A wide drawer hangs over the knees of someone sitting at a desk. Its front fills an opening 554 wide, from the case's underside up to a rail at 75, and lies flush with the case. Knobs would catch the sitter, so the fingers must find a hold without one. Opening takes 25 N at most, a jerk 100 N.

Measure up from the case's underside. The drawer's sides are 15 thick, 553 over their outer faces, and reach from 8 to 74. Each has a groove across its inner face, 6.2 wide and 4.5 deep, starting 5.9 from its front end. The ends of the sides come to 6 mm behind the drawer's face. The bottom is a 6 mm panel at 15.75 to 21.75, and enters the front by 5.5.

A moulding 14 high is glued along the lower edge. 100 a year; the face is in full view.

The hold comes from the front itself. I let it run down to the case's underside, almost 16 mm below the drawer's bottom, and the fingers hook behind it.

It is a mahogany board, 553 × 74 × 18, with 0.5 of play at each end and 1 in height. The grain runs along it.

A jerk tries to pull the front off the sides, so the corners are lock joints. Behind a 6 mm face, a slot 6 wide and 15 deep takes the end of each side. The wood behind the slot is cut back to a tongue 4 long, which enters the side's groove and holds even before glue is counted. The tongue is 0.5 shorter than the groove is deep, so the joint closes.

The slots run the full height, which lets the router or a saw pass straight through. A groove 6.5 wide and 6 deep, centred at 19, takes the bottom with a little play.

The part in FreeCAD (millimetres):

```python
"""Centre drawer front.

It lies on its face: y is the height over the case's underside, and z = 0 is the board's back.
"""

import FreeCAD as App
import Part
from FreeCAD import Vector

BAY_X = 277
DECK, RAIL_T = 90, 15  # the centre rail's top and thickness
PLAY = 0.5
THIN = 6
# the fingers hook behind its deeper front
W, H = 2 * (BAY_X - PLAY), DECK - RAIL_T - 2 * PLAY
LOW, WALL = 8, 15
FRONT_T = 3 * THIN
LOCK = 4.5
BOTTOM_Z = 11
TONGUE, BOTTOM_GROOVE = LOCK - PLAY, THIN + PLAY


def recess(places, length, width, depth, top=0):
    """Grooves and rebates, as a tool to cut from the piece."""
    return Part.makeCompound([
        Part.makeBox(length, width, depth, Vector(x - length / 2, y - width / 2, top - depth))
        for x, y in places
    ])


ends = [(-W / 2, 0), (W / 2, 0)]

front = Part.makeBox(W, H, FRONT_T, Vector(-W / 2, 0, -FRONT_T))
front = front.cut(recess(ends, 2 * WALL, 2 * H, THIN, top=-THIN))  # slots for the ends of the sides
front = front.cut(recess(ends, 2 * (WALL - TONGUE), 2 * H, THIN))  # the tongues are cut back
front = front.cut(recess([(0, LOW + BOTTOM_Z)], W, BOTTOM_GROOVE, THIN))

result = front.removeSplitter()
Part.show(result)
```
